Design the lower support for a robot's removable front shell. The shell weighs about 0.7 kg and shares its weight with a second support higher up. It comes off for service, so its screws are undone often.

Datum: floor level between the drive wheels, x right, y forward. The support stands on a steel plate whose top is at z = 307 and whose front edge is at y = 190. The plate has M4 threads at x = ±60, y = 175. At z = 314 the shell's inner face lies at y = 257 on the centreline and y = 248 at x = ±72, and leans back about 10°. The shell has two holes for M3 screws, square to its surface, at about x = ±52, z = 314.

A radio reader stands on the plate between x = ±44, from y = 171 to 185, and rises 100 mm. Indoor use; 150 a year.

The part bridges some 65 mm from the plate's edge to a surface curved two ways. Printing it in PA12 powder gives that curve without a tool, which suits 150 a year.

It is a U, 6 mm thick. Its two arms lie on the plate and take the M4 screws in 4.5 mm holes. The opening between them is 98 mm wide, so the reader has 5 mm free on each side.

The front bar rises to 13 mm. That leaves over 3 mm of nylon above and below the two holes for heat-set M3 inserts, 4 mm in diameter and 7 mm deep. Brass threads stand repeated opening better than threads in nylon. The holes point square to the shell, so the screw heads sit flat. The front face follows the shell with a gap of 0.2 mm, which the screws close.

The part in FreeCAD (millimetres):

```python
"""Front rib lower."""

import FreeCAD as App
import Part
from FreeCAD import Vector
import math

SIDES = (1, -1)


def both(*points):
    """The points on the right, then their mirror images on the left."""
    return [(s * p[0], *p[1:]) for s in SIDES for p in points]


CLEAR = {3: 3.4, 4: 4.5, 5: 5.5, 6: 6.6, 8: 9}
INSERT_D = 4
BODY_ROWS = [(90, 205, 150, 185, -239, 278, 9, -160, -60),
             (125, 205, 150, 185, -239, 278, 9, -160, -60),
             (155, 203, 149, 184, -237, 278, 7, -160, -60),
             (182, 197, 148, 182, -222, 277, 5.6, -162, -56),
             (210, 189, 147, 179, -205, 275, 4.9, -166, -48),
             (250, 181, 146, 177, -195, 270, 4.4, -175, -35),
             (310, 175, 143, 174, -194, 261, 4.1, -190, -15),
             (430, 170, 139, 169, -194, 238, 3.7, -205, 0),
             (560, 163, 136, 162, -194, 208, 3.3, -215, 0),
             (590, 161, 135, 160, -194, 201, 3.2, -215, 0)]
NOSE_FULLNESS, NOSE_BLEND = 2.7, (65, 215)
RING_POINTS, RING_STEP = 64, 15
SHELL_WALL = 3
FRONT_SCREWS = both((17, 314))  # degrees round from the nose, z
RIB_T, RIB_GAP = 6, 0.2
RIB = (307, (-72, 72), (165, 280), both((60, 175)))  # z of its underside, x limits, y limits, screws
UPSTAND, UPSTAND_H = 238, 13  # y where a front rib rises to take the shell's screws


def block(x, y, z, r=0):
    """A block between limits, its upright edges rounded."""
    solid = Part.makeBox(x[1] - x[0], y[1] - y[0], z[1] - z[0], Vector(x[0], y[0], z[0]))
    if r:
        upright = [e for e in solid.Edges if abs(e.tangentAt(e.FirstParameter).z) > 0.99]
        solid = solid.makeFillet(r, upright)
    return solid


def row_at(z):
    """The row at any height, on curves that pass through the given rows and never overshoot them."""
    rates = [[(v - u) / (b[0] - a[0]) for u, v in zip(a, b)] for a, b in zip(BODY_ROWS, BODY_ROWS[1:])]
    slopes = [rates[0], *([2 * p * q / (p + q) if p * q > 0 else 0 for p, q in zip(a, b)] for a, b in zip(rates, rates[1:])), rates[-1]]
    k = min(max(sum(r[0] <= z for r in BODY_ROWS) - 1, 0), len(BODY_ROWS) - 2)
    h = BODY_ROWS[k + 1][0] - BODY_ROWS[k][0]
    t = (z - BODY_ROWS[k][0]) / h
    return [(1 + 2 * t) * (1 - t) ** 2 * a + t * (1 - t) ** 2 * h * p + t * t * (3 - 2 * t) * b + t * t * (t - 1) * h * q
            for a, b, p, q in zip(BODY_ROWS[k], BODY_ROWS[k + 1], slopes[k], slopes[k + 1])]


def skin_point(angle, z):
    """The skin at a height, so many degrees round from the nose."""
    _, axle, tail_half, nose_half, tail, nose, fullness, start, end = row_at(round(z, 2))
    u, v = math.sin(math.radians(angle)), math.cos(math.radians(angle))
    n = NOSE_FULLNESS if v > 0 else fullness
    r = (abs(u) ** n + abs(v) ** n) ** (-1 / n)
    y = r * v * (nose if v > 0 else -tail)
    half, t = (nose_half, (NOSE_BLEND[1] - y) / (NOSE_BLEND[1] - NOSE_BLEND[0])) if v > 0 else (tail_half, (y - start) / (end - start))
    t = min(max(t, 0), 1)
    return Vector(r * u * (half + (axle - half) * t * t * (3 - 2 * t)), y, z)


def skin_normal(angle, z):
    rise = (skin_point(angle, z + 1) - skin_point(angle, z - 1)) * 0.5
    run = skin_point(angle + 0.5, z) - skin_point(angle - 0.5, z)
    return Vector(-run.y, run.x, rise.x * run.y - rise.y * run.x).normalize()


def ring(z, inset):
    """The section at z, inset square to the skin."""
    points = []
    for k in range(RING_POINTS):
        angle, source = 360 * k / RING_POINTS, z
        n = skin_normal(angle, z)
        for _ in range(2):
            source = z + n.z * inset
            n = skin_normal(angle, source)
        p = skin_point(angle, source)
        points.append(Vector(p.x - n.x * inset, p.y - n.y * inset, z))
    curve = Part.BSplineCurve()
    curve.interpolate(Points=points, PeriodicFlag=True, Parameters=[float(k) for k in range(RING_POINTS + 1)])
    return Part.Wire([curve.toShape()])


def body(inset):
    """The room inside a wall."""
    rings = [ring(z, inset) for z in range(BODY_ROWS[0][0], BODY_ROWS[-1][0], RING_STEP)]
    return Part.makeLoft(rings, True, False, False, 8)


INSERT_SEAT = SHELL_WALL + RIB_GAP


def make_rib():
    """A rib that is screwed to a tier; the front shell is screwed to it"""
    z, x, y, screws = RIB
    rib = block(x, y, (z, z + RIB_T), r=4)
    rib = rib.fuse(block(x, (UPSTAND, y[1]), (z, z + UPSTAND_H))).removeSplitter()
    for at in FRONT_SCREWS:
        n = skin_normal(*at)
        rib = rib.cut(Part.makeCylinder(INSERT_D / 2, 9, skin_point(*at) - n * (INSERT_SEAT + 7), n))
    rib = rib.common(body(SHELL_WALL + RIB_GAP))
    rib = rib.cut(block((-49, 49), (150, 232), (z, z + RIB_T), r=12))
    for sx, sy in screws:
        rib = rib.cut(Part.makeCylinder(CLEAR[4] / 2, RIB_T, Vector(sx, sy, z)))
    return rib


result = make_rib()
Part.show(result)
```
